The hollow hand knob on a pipette stand is open at the top and needs a permanent lid, 20,000 a year.

Heights are from the knob's underside. The knob is ABS. Its top edge is at 37 mm, round a recess 31.8 mm across with a flat ledge at 35.8 mm. Inside the ledge the bore is 28.8 mm, narrowing to 28.4 mm at 31 mm. Below that the knob is empty down to 9.5 mm.

The lid is the highest point of the stand. A palm rests on it when the knob is turned, and cleaning fluid must run off and not get in. There should be no gate mark where it can be seen or felt.

Fluid has to run off, so the top is a shallow dome that rises 5 mm above the knob's edge, to 42 mm. The rim, 31.6 mm across, drops into the recess and rests on the ledge.

Below the rim a spigot goes down to 33 mm. It centres the lid with 0.1 mm a side and gives the joint length. ABS on ABS takes solvent cement, which seals the seam as well as holding it.

The wall is about 2 mm in both dome and spigot, so the outside shows no sink marks. Seen from below the lid is a plain open cup with no undercut, and it leaves a two-part injection mould in line. The mould parts under the rim. Gate and ejectors both act from below, with the gate on the spigot's free end, which hangs inside the knob out of sight and touches nothing.

CAD program (build123d, mm):

```python
"""Knob cap, upright as fitted. KNOB_H and the constants in _Z and _SEAT are heights from the knob's underside; the solid's z = 0 is the ledge, 35.8 mm above it."""

from build123d import *

THIN_WALL = 2
PLAY = 0.1
KNOB_H, CAP_R, CAP_Z, CAP_SEAT, SPIGOT_R, SPIGOT_Z = 42, 15.8, 37, 35.8, 14.2, 33

inside = SPIGOT_R - THIN_WALL
with BuildPart() as cap:
    with BuildSketch(Plane.XZ.shift_origin((0, 0, -CAP_SEAT))):
        with BuildLine():
            TangentArc((0, KNOB_H), (CAP_R, CAP_Z), tangent=(1, 0))
            Polyline((CAP_R, CAP_Z), (CAP_R, CAP_SEAT), (SPIGOT_R + PLAY, CAP_SEAT), (SPIGOT_R, SPIGOT_Z),
                     (inside + 0.3, SPIGOT_Z), (inside, CAP_Z))
            TangentArc((0, KNOB_H - THIN_WALL), (inside, CAP_Z), tangent=(1, 0))
            Line((0, KNOB_H - THIN_WALL), (0, KNOB_H))
        make_face()
    revolve(axis=Axis.Z)

result = cap.part
```
